A racing quadcopter needs a propeller for its two clockwise rotors, seen from above, at 3,000 a year plus many spares, as they break often. It sits on a motor face 10 mm across, over an M5 stud 11.5 mm long, of which the nut above needs 5 mm. Race rules allow 5 inches of diameter, and an arm lies 6 mm below the motor face. Each propeller should give about 4.4 N of thrust at 20,600 rpm from a motor rated at 0.05 N m, and must survive 29,000 rpm, the motor's unloaded speed on a full pack of 12.6 V.

Breakage makes this a consumable, so it is moulded in one shot of PA6-GF30. At 126 mm it uses the diameter allowed. Three blades of 76 mm pitch share the thrust; whether they reach 4.4 N within the motor's torque is for a thrust stand to show.

At 29,000 rpm the tips run at 191 m/s. Even a blade of constant section would see only 1,360 x 191² / 2 = 25 MPa of centrifugal stress at its root. The blades thin from 2.5 mm near the hub to 1.1 mm at the tip, with edges 0.7 mm thick that the melt can fill.

Inside a radius of about 31 mm the blade angle is held at 21 degrees. At full pitch, the section at 12 mm radius would rise 12 mm across its chord, nearly twice the hub's height. The hub is 10.4 mm across and 6.5 mm high, which leaves the nut its 5 mm, and is bored 5.1 mm.

The model, in build123d:

```python
"""Propeller clockwise."""

import math
from functools import cache
from build123d import *

PROP_R, PROP_PITCH, BLADES = 63, 76, 3
HUB_D, HUB_H, HUB_BORE = 10.4, 6.5, 5.1
BLADE_ROWS = [(3.4, 2.8, -2.8, 3.2, 3), (7, 5.2, -4.3, 3.2, 2.5), (12, 7.2, -5, 3.2, 2), (20, 8.2, -5.2, 3.2, 1.7), (30, 8.5, -4.9, 3.5, 1.5), (40, 8, -4.4, 4, 1.4), (50, 6.5, -3.8, 4.6, 1.3), (57, 4.8, -3.3, 5, 1.2), (61, 3.4, -2.8, 5.2, 1.15), (PROP_R, 1.8, -1.6, 5.3, 1.1)]
BLADE_LAND, BLADE_STEEPEST = 0.7, 21


def turned(profile):
    """A body of revolution about z from (radius, z) corners."""
    with BuildPart(mode=Mode.PRIVATE) as body:
        with BuildSketch(Plane.XZ):
            Polygon(*profile, align=None)
        revolve(axis=Axis.Z)
    return body.part


def chord(row, hand):
    """The trailing and the leading edge of a blade's section as (y, z). The pitch is flattened near the hub."""
    r, lead, trail, z, _ = row
    slope = min(PROP_PITCH / (2 * math.pi * r), math.tan(math.radians(BLADE_STEEPEST)))
    rise = slope * (lead - trail) / 2
    return (hand * trail, z - rise), (hand * lead, z + rise)


def blade_section(row, hand):
    """An aerofoil with a nearly flat face and a cambered back, thickest a third behind the leading edge."""
    (y0, z0), (y1, z1) = chord(row, hand)
    belly = row[4] - BLADE_LAND
    shape = [(0, 0), (0.2, 0.5), (0.45, 0.9), (0.68, 1), (0.88, 0.68), (1, 0)]
    back, face = ([Vector(row[0], y0 + (y1 - y0) * t, z0 + (z1 - z0) * t + side * (BLADE_LAND / 2 + share * belly * f)) for t, f in shape] for side, share in ((1, 0.85), (-1, 0.15)))
    return Wire([Edge.make_spline(back), Edge.make_line(back[-1], face[-1]), Edge.make_spline(face[::-1]), Edge.make_line(face[0], back[0])])


@cache
def propeller_blank(hand):
    """Hand 1 lifts when it turns anticlockwise, seen from above."""
    with BuildPart(mode=Mode.PRIVATE) as blank:
        add(turned([(0, 0), (HUB_D / 2 - 0.1, 0), (HUB_D / 2, HUB_H / 2), (HUB_D / 2 - 0.1, HUB_H), (0, HUB_H)]))
        with PolarLocations(0, BLADES):
            add(Solid.make_loft([blade_section(row, hand) for row in BLADE_ROWS]))
    return blank.part


hand = -1

with BuildPart() as prop:
    add(propeller_blank(hand))
    Hole(HUB_BORE / 2)  # for the M5 stud

result = prop.part
```
